This is the left half, seen from the front, of a drone camera's tilting housing, 30,000 a year; sizes run from the tilt axis and the camera's middle plane, where it meets the right half with its 1.35 mm dowel hole (2.6 behind, 5.8 above) and its pilot for a 1.4 x 5 screw (3.9 behind, 3.6 below). Between them the halves hold a 7 x 7 mm camera, 3 to 5.6 ahead, with a 6.5 mm barrel and a 7.6 x 1 mm lens ring in front, and 6.7 mm below it a 4 x 7.8 mm laser that starts 1 ahead and whose leads and four-pole JST SUR plug leave along the axis. The half turns in a 4.6 mm bore, 8.4 to 9.6 from the middle plane, and must stop 32° up, against 8 mN m, on a fixed peg 4 to 6.8 behind the axis, its top level with it, 2.2 high and reaching in to 7.25. Downward it must tilt 90° clear of that peg; about 2° further on, the laser's boss stops against a wall 10 behind the axis.

Splitting the housing through the lens lets camera and laser be laid in sideways, and the seats of barrel, ring and laser become half-rounds that leave the mould freely. ABS moulds these small seats accurately and takes glue.

The shell is a drum of 8.6 mm radius with 1 mm walls and a chin for the laser. The camera is caught between the front's inner wall and a rib behind it. A solid front would be 3 mm thick, a block that also carried the laser's end 2.3 mm and a solid boss for the dowel 4 mm, against 1 mm walls: all three would sink and pull the seats and the dowel out of true. So the front has a 1 mm slot, cored from the parting face, that leaves a 1 mm wall on each side, and 1.5 mm in the ring round the barrel; the block only backs the laser, and is 1.2 mm thick; and the boss has a 2 mm hole, cored from outside to 1 mm short of the parting face, which leaves 1 mm round it. A 1.2 mm dowel and one screw, sunk from this side, align and close the halves.

The 4.4 mm trunnion has 0.1 mm of play a side, and a collar takes end thrust. It is hollow, 2.4 mm, so the leads only twist, and a 1.6 mm slit lets their plug through.

A recess 1.1 mm deep clears the peg by 0.35 mm. Its upper edge meets the peg at 32°, with about 8/5.4 = 1.5 N.

The model, in CadQuery:

```python
"""Camera housing left, as seen from the front. It looks along -x and y is up; z is the tilt axis, z = 0 is the camera's middle plane, and this half lies at negative z."""

import math
import cadquery as cq

DRAFT = 0.8
WALL = 1.0
PLAY = 0.05  # a side, in located and glued seats
CLEAR_D = 1.6
HEAD_ROOM_D = 3
BOSS_D = 3.4
SEAT_T = 1.2
TILT_RANGE = (-30, 90)
POD_W, POD_R, POD_CHIN_R = 16, 8.6, 4.2
LENS_BOSS_D = 9.6
LENS_RING_D = 7.6
LENS_RING_T = 1
POD_FRONT = 9.8
LASER_DROP, LASER_BOSS_D, LASER_HOLE_D = 6.7, 6, 3
NOTCH_X = POD_W / 2 + 0.4
NOTCH_WALL = 1.2
TRUNNION_D = 4.4
TRUNNION_BORE = 2.4
CAMERA_BACK = 3
CAMERA_NECK = 5.6
CAMERA_BARREL_D = 6.5
LASER_D, LASER_L, LASER_BACK = 4, 7.8, 1
STOP_ANGLE, STOP_DEPTH, STOP_PEG = 2 - TILT_RANGE[0], 1.1, (4, 6.8, 2.2)  # the upward stop; peg: from and to behind the axis, height
PLUG_SLIT = (1.6, 3.4)  # lets the plugs of camera and laser through their trunnions
POD_SCREW_AT, POD_DOWEL_AT, DOWEL_D, DOWEL_H = (3.9, -3.6), (2.6, 5.8), 1.2, 1.5


def lean(height, draft=DRAFT):
    return abs(height) * math.tan(math.radians(draft))


def block(x0, x1, y0, y1, z0, z1, draft=DRAFT):
    """A rib, pad or pocket that narrows from z0 toward z1."""
    inset = lean(z1 - z0, draft)
    return (
        cq.Workplane("XY", origin=((x0 + x1) / 2, (y0 + y1) / 2, z0))
        .rect(x1 - x0, y1 - y0)
        .workplane(offset=z1 - z0)
        .rect(x1 - x0 - 2 * inset, y1 - y0 - 2 * inset)
        .loft(ruled=True)
    )


def post(x, y, d, z0, z1, draft=DRAFT):
    """A boss or cored hole that narrows from z0 toward z1."""
    height, at, way = abs(z1 - z0), cq.Vector(x, y, z0), cq.Vector(0, 0, z1 - z0)
    if draft:
        return cq.Solid.makeCone(d / 2, d / 2 - lean(height, draft), height, at, way)
    return cq.Solid.makeCylinder(d / 2, height, at, way)


def rod(d, y, a, b):
    """A cylinder along the view, from a to b in front of the tilt axis."""
    return cq.Workplane("YZ", origin=(-a, y, 0)).circle(d / 2).extrude(a - b)


def pod_drum(wall=0.0):
    """Half of the drum with its chin; with a wall, the room inside."""
    depth = POD_W / 2 - wall
    chin = POD_R - POD_CHIN_R
    drum = cq.Workplane("XY")
    for offset, less in ((0, wall), (-depth, wall + lean(depth))):
        r = POD_R - less
        drum = (
            drum.workplane(offset=offset)
            .moveTo(0, -r)
            .threePointArc((r * math.sqrt(0.5), r * math.sqrt(0.5)), (-r, 0))
            .lineTo(-r, -chin)
            .tangentArcPoint((-chin, -r), relative=False)
            .close()
        )
    drum = drum.loft(ruled=True)
    return drum if wall else drum.faces("<Z").edges().fillet(0.4)


def stop_recess(more=0.0):
    """In the left side, for the fixed peg, which meets its upper end. Downward, the laser's boss meets the wall behind the housing."""
    up, r = math.radians(STOP_ANGLE), POD_R + 3
    edge_x, edge_y = -math.sin(up) * more, math.cos(up) * more
    outline = [
        (edge_x, edge_y),
        (r * math.cos(up) + edge_x, r * math.sin(up) + edge_y),
        (r, -r),
        (-3 - more, -r),
        (-3 - more, -2 + more),
    ]
    return (
        cq.Workplane("XY", origin=(0, 0, -POD_W))
        .polyline(outline)
        .close()
        .extrude(POD_W / 2 + STOP_DEPTH + more)
        .cut(post(0, 0, 2 * (STOP_PEG[0] - 0.4 - more), -POD_W, 0, 0))
    )


def pod_room():
    deep = -POD_W / 2
    return (
        pod_drum(WALL)
        # carries camera and laser in front, with a slot between it and the drum's wall against sinking
        .cut(block(-CAMERA_NECK - WALL - lean(deep), -CAMERA_NECK + lean(deep), -12, LENS_BOSS_D / 2, deep, 0))
        # backs the laser
        .cut(block(-LASER_BACK - 0.1, 0.1, -12, LASER_BOSS_D / 2 - LASER_DROP, deep, 0))
        # behind the camera
        .cut(block(-CAMERA_BACK + PLAY, -CAMERA_BACK + 1.2 + PLAY, -2.6, 2.6, deep, -2))
        .cut(post(*POD_DOWEL_AT, BOSS_D + 0.6, deep, 0))
        .cut(post(*POD_SCREW_AT, HEAD_ROOM_D + 2.2, deep, 0))
        .cut(stop_recess(WALL + 0.15))
    )


# The bosses round lens and laser
laser = rod(LASER_BOSS_D, -LASER_DROP, 0, POD_FRONT).edges("%CIRCLE").fillet(0.5)
lens = rod(LENS_BOSS_D, 0, CAMERA_NECK, POD_FRONT - 0.1).faces("<X").edges().fillet(0.3)

end = NOTCH_X + NOTCH_WALL
collar = NOTCH_X - 0.15  # takes the end thrust
trunnion = (
    cq.Workplane("XZ")
    .polyline([
        (0, -POD_W / 2),
        (TRUNNION_D / 2 + 0.7, -POD_W / 2),
        (TRUNNION_D / 2 + 0.7, -collar),
        (TRUNNION_D / 2, -collar),
        (TRUNNION_D / 2, -(end - 0.2)),
        (TRUNNION_D / 2 - 0.2, -end),
        (0, -end),
    ])
    .close()
    .revolve(360, (0, 0, 0), (0, 1, 0))
)

half = (
    pod_drum()
    .union(lens)
    .union(laser)
    .cut(cq.Workplane("XY").box(40, 40, 20, centered=(True, True, False)))
    .union(trunnion)
    .cut(pod_room())
)

# Seats for lens ring, camera and laser, and the way out for the laser's leads
for d, y, a, b in (
    (LENS_RING_D + 2 * PLAY, 0, POD_FRONT - LENS_RING_T + 0.3, POD_FRONT + 1),
    (CAMERA_BARREL_D + 2 * PLAY, 0, CAMERA_NECK - 0.1, POD_FRONT),
    (LASER_D + 2 * PLAY, -LASER_DROP, LASER_BACK - PLAY, LASER_BACK + LASER_L + PLAY),
    (LASER_HOLE_D, -LASER_DROP, 2, POD_FRONT + 1),
    (1.6, -LASER_DROP + 0.1, -0.3, 2),
):
    half = half.cut(rod(d, y, a, b))

inside = -(POD_W / 2 - WALL - 0.1)
result = (
    half.cut(post(0, 0, TRUNNION_BORE, inside, -end, 0))
    .cut(block(-PLUG_SLIT[0] / 2, PLUG_SLIT[0] / 2, 0, PLUG_SLIT[1], inside, -end, draft=0))
    .cut(stop_recess())
    .union(post(*POD_DOWEL_AT, DOWEL_D, 0, DOWEL_H, 2))
    # cores the dowel's boss from outside
    .cut(post(*POD_DOWEL_AT, BOSS_D + 0.6 - 2 * WALL, -POD_W / 2, -WALL))
    .cut(post(*POD_SCREW_AT, HEAD_ROOM_D + 2 * lean(7), -POD_W / 2, -SEAT_T))
    .cut(post(*POD_SCREW_AT, CLEAR_D, -SEAT_T, 0, 0))
)
```
